- Turns a lift-out treat box from a gear, with up to 73 mN m.
- Datum: x = 0 at the box's middle, on its axis.
- Box peg: 7 mm square, x = 34 to 38, with a head flared to 9 on one side. It drops in and lifts out toward that side, without tools.
- Guide round the peg: bore radius 7.7, from x = 35.6; a U, open on the side toward which the peg lifts out.
- End wall: x = 40.5 to 43, with a round 6.2 mm hole as the bearing.
- Angle sensor's rotor: x = 43.25 to 45.7, 6 mm D-bore, flat 2.2 off centre.
- Gear: x = 45.7 to 49.2, the same D-bore, held by an M3 washer and a 2.2 thread-forming screw.
- Crumbs fall round the peg and must not reach the bearing. It runs dry.
- Make 20,000 a year.

It runs dry in a plastic wall, so I choose acetal, moulded in one piece from jaws to stem.

The jaws leave a 7.3 mm slot that is open on one side and flares at the tip to guide the peg in. They grip 2.7 mm of its length. At 73 mN m the peg presses each wall with about 10 N, 1.65 mm from its root; on a wall 1.65 mm thick and 8 mm wide that is about 5 MPa.

A 15 mm flange behind the jaws nearly fills the 15.4 mm guide and keeps coarse crumbs from the bearing. On the guide's open side, though, a flange 0.4 mm from the end wall would let finer crumbs fall between them and reach the bearing. So the flange is 1.5 mm thick and stands 0.7 mm from the wall, and a felt washer, 6 mm inside, 10 mm outside and 1 mm thick, goes on the stem there: it fills the gap, and still touches when end play opens that to 0.95 mm. The stem is round, 6 mm across, through the end wall. After that it has a flat for sensor and gear, so both keep their angle to the box.

The screw's pilot is 1.7 mm at its mouth and runs through stem and flange. The mould parts at the flange, and the gate sits on the end of the jaws, away from the flange's running rim.

The model, in build123d:

```python
"""Drive socket."""

from build123d import *

BOX_HALF = 34
PEG = 7
PEG_L = 4
SOCKET_R = 7.5
CRADLE_X = 43
JOURNAL_D = 6
GEAR_W = 3.5
BOX_GEAR_X = 45.7
SCREW_PILOT = 1.7
FELT_ROOM = 0.3  # the flange's back stands so much further from the end wall, for a felt washer 6 x 10 x 1


def at_z(z):
    return Plane.XY.offset(z)


def pilot(x, y, d, mouth, end):
    """A drafted hole along z for a thread-forming screw."""
    return Solid.make_cone(d / 2 + 0.02, d / 2 + 0.02 - 0.01 * abs(end - mouth), abs(end - mouth), Plane((x, y, mouth), z_dir=(0, 0, end - mouth)))


def d_shape(d, flat):
    """A round section with a flat toward +y."""
    with BuildSketch() as section:
        Circle(d / 2)
        with Locations((0, flat)):
            Rectangle(d, d, align=(Align.CENTER, Align.MIN), mode=Mode.SUBTRACT)
    return section.sketch


SOCKET_X, SOCKET_FLAT = BOX_HALF + PEG_L + 2.1, 2.2
DRIVE_END = BOX_GEAR_X + GEAR_W


def socket(jaws, round_length, length):
    """An open-sided socket for a peg of the box; z = 0 is FELT_ROOM behind its flange, and its stem runs along z, first round, then with a flat."""
    with BuildPart() as part:
        with BuildSketch(at_z(-FELT_ROOM)):
            Circle(SOCKET_R)
        extrude(amount=FELT_ROOM - 1.8)
        with BuildSketch(at_z(-1.8)):
            add(jaws)
        extrude(amount=-3)
        with BuildSketch(at_z(-FELT_ROOM)):
            Circle(JOURNAL_D / 2)
        extrude(amount=FELT_ROOM + round_length, taper=0.3)
        with BuildSketch(at_z(round_length)):
            add(d_shape(JOURNAL_D - 0.06, SOCKET_FLAT))
        extrude(amount=length - round_length, taper=0.55)
        add(pilot(0, 0, SCREW_PILOT, length, -2), mode=Mode.SUBTRACT)
    return part.part


half, tip = PEG / 2 + 0.15, 4.6
right = [(half, -PEG / 2 - 0.05), (half, tip - 1.4), (half + 0.6, tip)]
with BuildSketch() as jaws:
    with Locations((0, tip)):
        RectangleRounded(PEG + 3.6, tip + PEG / 2 + 1.8, 1, align=(Align.CENTER, Align.MAX))
    Polygon(*right, *((-x, y) for x, y in right[::-1]), align=None, mode=Mode.SUBTRACT)

result = socket(jaws.sketch, CRADLE_X - SOCKET_X + 0.2, DRIVE_END - SOCKET_X)
```
